Needed: 400 a year of the short members that tie together the top layer of a welded space-frame deck. Each runs level between two parallel steel chords, 25 mm square, whose centres are 510 mm apart, and meets both at right angles. Its top must be flush with theirs, because a floor sheet and the payload's bosses lie across the joints, and diagonals from the lower layer land on its underside close to each end. With the deck's full load in the middle and accelerating upward, it carries up to 8 kN along its length, in push or pull. The deck is indoors and painted after welding.

With the load along the axis and both ends welded, the cheapest answer is a square-cut length of tube. I take S235, 25 × 25 × 2.5, the same outside size as the chords, so that top and underside are both flush and the diagonals find a level landing.

The length is the clear gap, 510 − 25 = 485 mm. Both ends are sawn square, and the strut can go in either way round.

Its area is 225 mm², so 8 kN gives 36 MPa. Buckling is no concern: π² × 206,000 × 19,219/485² = 166 kN with pinned ends. Stress would allow a thinner wall, but 2.5 mm leaves more metal for the weld around four edges.

CAD program (build123d, mm):

```python
"""Long upper strut."""

import math
from build123d import *

FOOT_R, FOOT_HALF = 2000, 245           # foot joints: radius, half the distance in a pair
FRAME, FRAME_GAP = (80, 40, 6), 2       # rectangular tube under the tread
SIDE_R = FOOT_R / 2 + FOOT_HALF * math.cos(math.radians(30))
SIDE_HALF = FOOT_R * math.cos(math.radians(30)) - FOOT_HALF / 2  # from a side's middle to a foot joint
SIDE_LAP = 300
FRAME_SCREWS = (45, 150, 255)
TIE_TUBE_R = 1700
BEARER_Y = (-2000, -1350)
SEAM_Y = -320
SEAM_SCREW = 20
SIDE_SCREWS, JOIST_SCREWS, REAR_JOIST_SCREWS, FRONT_JOIST_SCREWS, BEARER_SCREWS = (450, 1300), (450, 1100), (100, 1200), (-950, -550), (-1900, -1600, -1450)
WELL_T = 2
DUCT, DUCT_L = (80, FRAME[1], WELL_T), 450
DUCT_ANGLE = 30
BAY, OUTER_BAY = 510, 440
LOWER_Z, DECK_TOP = 80, 480
RIM, CHORD, OUTRIGGER, LOWER_CHORD, RING, WEB = (40, 25, 2), (25, 25, 2.5), (50, 25, 2.5), (30, 30, 3), (60, 30, 3), (20, 20, 2)
HEAVY_CHORD, HEAVY_LOWER_CHORD = (*CHORD[:2], 3), (*LOWER_CHORD[:2], 4)  # the chords that run through have thicker walls
POST, POST_LEAN = (*WEB[:2], 3), 140    # two posts lead each side pad's load straight up to the upper nodes
RIM_CORNER, RING_CORNER = 1047, 782     # half the long sides, inside
WEB_OFFSET, BRACE_GAP = 30, 4
UPPER_LINES = [-2 * BAY - 2 * OUTER_BAY, -2 * BAY - OUTER_BAY, *(k * BAY for k in range(-2, 3)), 2 * BAY + OUTER_BAY, 2 * BAY + 2 * OUTER_BAY]
LOWER_LINES = [-1.5 * BAY - 2 * OUTER_BAY, -1.5 * BAY - OUTER_BAY, *((k + 0.5) * BAY for k in range(-2, 2)), 1.5 * BAY + OUTER_BAY, 1.5 * BAY + 2 * OUTER_BAY]
RIM_IN, RING_IN = UPPER_LINES[-1] - CHORD[0] / 2, LOWER_LINES[-1] - LOWER_CHORD[0] / 2
WEB_RISE = DECK_TOP - CHORD[1] - LOWER_Z - LOWER_CHORD[1]
DOWN = (Align.CENTER, Align.CENTER, Align.MAX)


def tan(degrees):
    return math.tan(math.radians(degrees))


def tube_section(size):
    width, height, wall = size
    with BuildSketch(mode=Mode.PRIVATE) as section:
        Rectangle(width, height)
        Rectangle(width - 2 * wall, height - 2 * wall, mode=Mode.SUBTRACT)
    return section.sketch


def facing(point, normal):
    return Plane(point, z_dir=normal).location


def sawn_tube(size, length, start=0.0, end=0.0, bevel=0.0, holes=(), bolts=()):
    """Along z about its middle; the wall at +y is tapped M6 at holes (x, z), and M10 at bolts (z)."""
    with BuildPart() as tube:
        extrude(tube_section(size), length / 2 + 2 * size[0], both=True)
        split(bisect_by=Plane((0, 0, -length / 2), z_dir=(-tan(start), -tan(bevel), 1)), keep=Keep.TOP)
        split(bisect_by=Plane((0, 0, length / 2), z_dir=(-tan(end), -tan(bevel), 1)), keep=Keep.BOTTOM)
        if holes:
            with Locations(*[facing((x, size[1] / 2, z), (0, 1, 0)) for x, z in holes]):
                Cylinder(3, size[2] + 1, align=DOWN, mode=Mode.SUBTRACT)
        if bolts:
            with Locations(*[facing((0, size[1] / 2, z), (0, 1, 0)) for z in bolts]):
                Cylinder(5, size[2] + 1, align=DOWN, mode=Mode.SUBTRACT)
    return tube.part


def ring_sides(size, inside, corner):
    """The long and the short side of a mitred octagon, from its inside sizes."""
    more = size[0] * tan(22.5)
    return (size, 2 * corner + more, -22.5, 22.5), (size, (inside - corner) * math.sqrt(2) + more, -22.5, 22.5)


def brace_angle(span, side):
    """A brace lands on two chords that are span apart, in opposite corners of a bay that is side long."""
    room = side - 2 * BRACE_GAP
    return math.degrees(math.atan2(room, span) - math.asin(WEB[0] / math.hypot(span, room)))


def brace_cut(span, side):
    angle = brace_angle(span, side)
    return WEB, span / math.cos(math.radians(angle)), angle, angle


def web_plane(along, across):
    """A web rises from one arm of a lower node to one arm of an upper node; two of its faces lie along those arms."""
    run = Vector(along - 2 * WEB_OFFSET, across, WEB_RISE)
    way = run.normalized()
    return Plane((WEB_OFFSET + run.X / 2, run.Y / 2, run.Z / 2), Vector(1, 0, 0) - way * way.X, way), run.length


def web_cut(along, across):
    plane, length = web_plane(along, across)
    mitre, bevel = (math.degrees(math.atan(-axis.Z / plane.z_dir.Z)) for axis in (plane.x_dir, plane.y_dir))
    return WEB, length, mitre, mitre, bevel


def side_half(radius):
    """Half the length of a tube that lies between two side tubes at that radius."""
    return (SIDE_R - FRAME[0] / 2 - FRAME_GAP - radius / 2) / math.cos(math.radians(30))


HALF, NEAR = BAY / 2, OUTER_BAY - BAY / 2
UPPER_BAYS = (BAY - CHORD[0], OUTER_BAY - CHORD[0])
LOWER_BAYS = (BAY - LOWER_CHORD[0], OUTER_BAY - LOWER_CHORD[0])
FRONT_JOIST_Y = (-SIDE_R + FRAME[0] / 2 + FRAME_GAP, SEAM_Y - FRAME[0] / 2 - FRAME_GAP)
REAR_JOIST_Y = (SEAM_Y + FRAME[0] / 2 + FRAME_GAP, TIE_TUBE_R - FRAME[0] / 2 - FRAME_GAP)
POST_RISE = DECK_TOP - CHORD[1] - LOWER_Z
POST_ANGLE = math.degrees(math.atan2(POST_LEAN, POST_RISE))
BOTH = (-1, 1)


def joist_cut(ends, screws, offsets):
    return FRAME, ends[1] - ends[0], 0, 0, 0, [(x, y - sum(ends) / 2) for y in screws for x in offsets]


TUBES = {
    "Side tube": (FRAME, 2 * (SIDE_HALF + SIDE_LAP), 0, 0, 0, [(0, s * z) for z in SIDE_SCREWS for s in BOTH], [s * (SIDE_HALF + z) for z in FRAME_SCREWS for s in BOTH]),
    "Tie tube": (FRAME, 2 * side_half(TIE_TUBE_R), 30, -30),
    "Cross joist": (FRAME, 2 * side_half(SEAM_Y), 30, -30, 0, [(x * SEAM_SCREW, s * z) for z in JOIST_SCREWS for s in BOTH for x in BOTH]),
    "Rear joist": joist_cut(REAR_JOIST_Y, REAR_JOIST_SCREWS, (-SEAM_SCREW, SEAM_SCREW)),
    "Front joist": joist_cut(FRONT_JOIST_Y, FRONT_JOIST_SCREWS, (-SEAM_SCREW, SEAM_SCREW)),
    "Tongue bearer": joist_cut(BEARER_Y, BEARER_SCREWS, (0,)),
    "Cable duct": (DUCT, DUCT_L, DUCT_ANGLE),
    "Long rim": ring_sides(RIM, RIM_IN, RIM_CORNER)[0],
    "Short rim": ring_sides(RIM, RIM_IN, RIM_CORNER)[1],
    "Upper girder": (CHORD, 2 * (RIM_IN + RIM_CORNER - UPPER_LINES[-2]), 45, -45),
    "Upper chord": (HEAVY_CHORD, 2 * UPPER_LINES[-2] - CHORD[0]),
    "Long upper strut": (CHORD, UPPER_BAYS[0]),
    "Short upper strut": (CHORD, UPPER_BAYS[1]),
    "Outrigger": (OUTRIGGER, UPPER_BAYS[1]),
    "Upper middle brace": brace_cut(UPPER_BAYS[0], UPPER_BAYS[0]),
    "Upper side brace": brace_cut(*UPPER_BAYS),
    "Upper corner brace": brace_cut(UPPER_BAYS[1], UPPER_BAYS[1]),
    "Rim brace": brace_cut(BAY - OUTRIGGER[0], UPPER_BAYS[1]),
    "Long ring tube": ring_sides(RING, RING_IN, RING_CORNER)[0],
    "Short ring tube": ring_sides(RING, RING_IN, RING_CORNER)[1],
    "Lower girder": (LOWER_CHORD, 2 * (RING_IN + RING_CORNER - LOWER_LINES[-2]), 45, -45),
    "Lower chord": (HEAVY_LOWER_CHORD, 2 * RING_IN),
    "Long lower strut": (LOWER_CHORD, LOWER_BAYS[0]),
    "Short lower strut": (LOWER_CHORD, LOWER_BAYS[1]),
    "Lower middle brace": brace_cut(LOWER_BAYS[0], LOWER_BAYS[0]),
    "Lower side brace": brace_cut(*LOWER_BAYS),
    "Lower corner brace": brace_cut(LOWER_BAYS[1], LOWER_BAYS[1]),
    "Long web": web_cut(HALF, HALF),
    "Steep web": web_cut(HALF, NEAR),
    "Leaning web": web_cut(NEAR, HALF),
    "Short web": web_cut(NEAR, NEAR),
    "Pad post": (POST, math.hypot(POST_LEAN, POST_RISE), POST_ANGLE, POST_ANGLE),
}

result = sawn_tube(*TUBES['Long upper strut'])
```
